We need the base of a benchtop liquid-handling robot, both frame and work surface. Covers enclose 775 mm across and 535 mm front to back. Datum: rear left corner of the top; x forward, y right.

- Three plates, 85.48 in x and 127.76 in y, have rear left corners at (207, 381), (207, 532) and (342, 443), and sit 3 mm below the top.
- A waste bin, floor 116 × 128, starts at (354, 265), also 3 mm down.
- A 4 mm plate, 197 × 136, lies flush from (305, 627).
- A linear stage stands on the top: M4 screws at x 126.5 and 149.5, y 375, 455, 535 and 615.
- Stop bars 12 mm wide, on M4 screws, lie against the rear and left edges of these three plates, also 3 mm down.
- Sprung pins, which press the plates against the bars, have 10 mm press-in sleeves, 11 long.
- Six feet with M8 studs, 23 long: x 42 and 507, y 26, 388 and 749.

The stage's head presses 330 N on the plates. The machine may weigh 85 kg. Expect spills and ethanol. 200 a year.

The stage and the plates must share one reference, so I mill the seats, pockets and pin holes in one piece of 6061 plate, from above and below. At 200 a year this avoids a casting pattern, and a casting would need the same milling. The blank weighs 775 × 535 × 32 mm × 2.7 g/cm³ = 36 kg; steel would be 104 kg.

The feet settle the 32 mm. Their threads are 25 mm deep and the drill runs to 28.8 mm, so the holes stay blind and spills can't run through them.

The plate pockets are 86.2 × 128.4 mm. That leaves over 0.6 mm of play, because the bars do the locating and the pins press each plate against them. Each pocket corner is opened with a 4 mm radius so the plate's corner lies free. The sleeve holes are reamed to 10 mm. Anodising stands up to the ethanol, with threads and reamed holes plugged.

One thing must change before the base is made. The pocket of the bar behind the third plate starts at x 329.7 and the sensor strip's pocket ends at x 329.3, which leaves two fins 0.4 mm thick and 3 mm high that would bend or break under the cutter. Widen the bar's pocket 4 mm to the rear, to x 325.7, so that the two pockets join. Its 3.2 mm corner radii then end at x 328.9, inside the strip's deeper pocket, and leave no sharp slivers. The model below still has the narrower pocket, from x 329.7.

The model, in CadQuery:

```python
"""Base."""

import math
import cadquery as cq

PITCH = {2: 0.4, 2.5: 0.45, 3: 0.5, 4: 0.7, 5: 0.8, 8: 1.25}
CLEAR = {2: 2.4, 2.5: 2.9, 3: 3.4, 4: 4.5, 5: 5.5}


def grid(xs, ys):
    return [(x, y) for x in xs for y in ys]


def both(size, middle=0):
    return middle - size, middle + size


WIDTH = 775
DEPTH = 535
BASE_T = 32
BASE_CHAMFER = 0.5
FOOT_STUD = 23
FEET = grid((42, 507), (26, 388, WIDTH - 26))
SIDE_L, SIDE_W = 528, 200
REAR_VENT = (98, 110)
CORNER_FEET = grid((35, 195), [13])
SIDE_FEET = grid((305, 474), [214])
HOOD_Y = 202
MID = (HOOD_Y + WIDTH) / 2
HALF = WIDTH - MID
HOOD_FEET = grid((98, 215, 250), both(HALF - 14, MID))
DOOR_FRONT = 532
GUARD = (DOOR_FRONT - 14, MID)
GUARD_D = 12
SBS_L = 127.76
SBS_W = 85.48
NEST_L = 128.4
NEST_W = 86.2
NEST_DEEP = 3
TIP_NESTS, SAMPLE_NEST, HOLDER_AT = [(207, 381), (207, 532)], (342, 443), (316, 627)
FLANGE_H = 2.41
NESTS = [*TIP_NESTS, SAMPLE_NEST]
BAR_W = 12
BAR_END = 15
SHORT_BAR = 80
MIDDLE_BAR = 100
LONG_BAR = 140
LEFT_BARS = [(x + SBS_W / 2, y - BAR_W / 2) for x, y in NESTS]
REAR_BARS = [(x - BAR_W / 2, y + SBS_L / 2) for x, y in NESTS]
HOLDER_BARS = (406, HOLDER_AT[1] - BAR_W / 2), (HOLDER_AT[0] - BAR_W / 2, HOLDER_AT[1] + SBS_W / 2)
BARS_X = [*[(b, SHORT_BAR) for b in LEFT_BARS], (HOLDER_BARS[0], LONG_BAR)]  # these lie along x
BARS_Y = [*[(b, MIDDLE_BAR) for b in REAR_BARS], (HOLDER_BARS[1], SHORT_BAR)]  # these lie along y
BAR_SCREWS = [
    *[(x + u, y) for (x, y), length in BARS_X for u in both(length / 2 - BAR_END)],
    *[(x, y + v) for (x, y), length in BARS_Y for v in both(length / 2 - BAR_END)],
]
PIN_D = 6
PIN_BELLY = 5.2
PIN_UNDERCUT = 18
PIN_SLEEVE_D = 10
PIN_SLEEVE_L = 11
PIN_OFF = PIN_D / 2 - (PIN_BELLY - FLANGE_H) * math.tan(math.radians(PIN_UNDERCUT))
NEST_PINS = [
    *[(x + SBS_W + PIN_OFF, y + along) for (x, y), along in zip(NESTS, (40, 40, SBS_L / 2))],
    *[(x + SBS_W / 2, y + SBS_L + PIN_OFF) for x, y in NESTS],
]
HOLDER_PINS = [
    *[(HOLDER_AT[0] + u, HOLDER_AT[1] + SBS_W + PIN_OFF) for u in (37, 99)],
    *[(HOLDER_AT[0] + SBS_L + PIN_OFF, HOLDER_AT[1] + v) for v in (17, 49)],
]
STRIP_T, STRIP = 2.5, [((308, 329), (392, 624)), ((283, 320), (442, 492)), ((283, 320), (581, 624)), ((320, 356), (484, 534))]
STRIP_SCREWS = [(349, 491), (349, 527), (318, 402), (318, 612)]
EYES = [(288, 467), (288, 602), (349, 509)]
BIN_X = (354, 470)
BIN_Y = (265, 393)
HOLDER_EYE, HOLDER_KEY = (379, 640), (335, 640)  # the key is a screw's head: the holder seats one way round only
DECK_SENSORS = [*EYES, (370, 329), HOLDER_EYE]  # for the ware, the bin and the holder
DUCT_X = (270, 395)
DUCT_SCREWS = grid((DUCT_X[0] - 10, DUCT_X[1] + 10), (175, 400, 625))
TEACH_HOLES = grid((185, 221), (319, 351))
INSERT_X, INSERT_Y, INSERT_T = (305, 502), (HOLDER_AT[1], 763), 4
INSERT_SCREWS = [(494, 635), (494, 755), (313, 755)]
RAIL_ROWS = 23
CROSS_X = 138
CROSS_Y = 270
MOUNTS = grid(both(RAIL_ROWS / 2, CROSS_X), [CROSS_Y + y for y in (105, 185, 265, 345)])  # these screws of the cross rail go on into the base
CHAIN_WIDE, CHAIN_HIGH = 30, 20
CHAIN_TAPS = grid(both(CHAIN_WIDE / 5, 15), [360 - 1.1 * CHAIN_HIGH])
FAN_FEET = grid([42], both(32, REAR_VENT[0]))
STAND_X = (112, 278)
STAND_Y = (66, 164)
STAND_FEET = grid((STAND_X[0] - 9, STAND_X[1] + 9), (STAND_Y[0] + 10, STAND_Y[1] - 10))
KERB_Y = 195.3
KERB_T = 3
KERB_X = (5.2, 524)
KERB_SINK = 3
BOARD_L = 160
BOARD_W = 110
BOARD = (295, 45)
BOARD_HOLES = [(BOARD[0] + x, BOARD[1] + y) for x, y in grid((5, BOARD_L / 2, BOARD_L - 5), (5, BOARD_W - 5))]
LOCK = (503, 168)
LOCK_FEET = grid(both(16, LOCK[0]), both(18, LOCK[1]))
EARTHS, WIRE_HOLE = grid([85], (60, 85, 110, 135)), (320, 175)
LOOM_Y = 184
LOOM_D = 12
WIRES_D = 5
CLIP_REACH = 8
CLIP_SCREWS = [*[(x, LOOM_Y - LOOM_D / 2 - CLIP_REACH) for x in (230, 120)], (22 - LOOM_D / 2 - CLIP_REACH, 300)]
WIRES_CLIP_SCREW = (475, MID - WIRES_D / 2 - CLIP_REACH)


def pocket(body, xs, ys, depth, r=3, grown=0, under=False):
    """A pocket with rounded corners, sunk from the top or from the underside."""
    z, way = (-BASE_T, 1) if under else (0, -1)
    tool = (
        cq.Workplane("XY", origin=(sum(xs) / 2, sum(ys) / 2, z))
        .rect(xs[1] - xs[0] + 2 * grown, ys[1] - ys[0] + 2 * grown)
        .extrude(way * depth)
        .edges("|Z")
        .fillet(r)
    )
    return body.cut(tool)


def holes(body, points, d, depth, under=False):
    """Holes sunk from points on the top or on the underside."""
    z, way = (-BASE_T, 1) if under else (0, -1)
    return body.cut(cq.Workplane("XY", origin=(0, 0, z)).pushPoints(points).circle(d / 2).extrude(way * depth))


def tapped(body, points, size, depth, under=False):
    body = holes(body, points, size, depth, under)
    return holes(body, points, size - PITCH[size], depth + 3 * PITCH[size], under)


corners = [(0, WIDTH), (0, 0), (SIDE_L, 0), (SIDE_L, SIDE_W - 8), (DEPTH, SIDE_W + 4), (DEPTH, WIDTH - 4), (DEPTH - 4, WIDTH)]
base = (
    cq.Workplane("XY")
    .polyline(corners)
    .close()
    .extrude(-BASE_T)
    .edges("|Z and (<X or <Y)")
    .fillet(1)
    .edges(cq.selectors.NearestToPointSelector((SIDE_L, SIDE_W - 8, -BASE_T / 2)))
    .fillet(12)
    .faces("|Z")
    .edges()
    .chamfer(BASE_CHAMFER)
)

for x, y in NESTS:
    base = pocket(base, (x, x + NEST_W), (y, y + NEST_L), NEST_DEEP)
    base = holes(base, grid((x + 2, x + NEST_W - 2), (y + 2, y + NEST_L - 2)), 8, NEST_DEEP)
for (x, y), length in BARS_X:
    base = pocket(base, both(length / 2, x), both(BAR_W / 2, y), NEST_DEEP, 3.2, 0.3)
for (x, y), length in BARS_Y[:-1]:
    base = pocket(base, both(BAR_W / 2, x), both(length / 2, y), NEST_DEEP, 3.2, 0.3)
base = holes(base, NEST_PINS, 12.8, NEST_DEEP)
base = pocket(base, (BIN_X[0], BIN_X[1] + 8), BIN_Y, NEST_DEEP, 3.2, 1)
for xs, ys in STRIP:
    base = pocket(base, xs, ys, NEST_DEEP + STRIP_T, 3.5, 0.3)
base = pocket(base, INSERT_X, INSERT_Y, INSERT_T, 6, 0.3)
base = pocket(base, (KERB_X[0] - 1.7, KERB_X[1] + 1.7), (KERB_Y, KERB_Y + KERB_T), KERB_SINK, 1.55, 0.1)
# takes the door switch's lead over the duct's flange
base = pocket(base, (DUCT_X[1] - 12, 478), both(3.2, MID), 5, 3.1, under=True)

base = holes(base, NEST_PINS, PIN_SLEEVE_D, NEST_DEEP + PIN_SLEEVE_L)
base = holes(base, HOLDER_PINS, PIN_SLEEVE_D, PIN_SLEEVE_L)
base = tapped(base, BAR_SCREWS, 4, 17)
base = tapped(base, STRIP_SCREWS, 3, 13)
base = tapped(base, INSERT_SCREWS + [HOLDER_KEY], 4, 13.5)
base = tapped(base, HOOD_FEET + SIDE_FEET + CORNER_FEET + FAN_FEET + STAND_FEET + LOCK_FEET + TEACH_HOLES + EARTHS, 4, 10)
base = tapped(base, CLIP_SCREWS, 4, 10)
base = tapped(base, DUCT_SCREWS + [WIRES_CLIP_SCREW], 4, 10, under=True)
base = tapped(base, MOUNTS, 4, 10)
base = tapped(base, BOARD_HOLES + CHAIN_TAPS, 3, 7)
base = tapped(base, FEET, 8, FOOT_STUD + 2, under=True)
for points, d, below in ((DECK_SENSORS, 5, CLEAR[5]), ([GUARD], GUARD_D, 13), ([WIRE_HOLE], 12.2, 13)):
    base = holes(base, points, d, BASE_T)
    base = holes(base, points, below, BASE_T / 2, under=True)

result = base
```
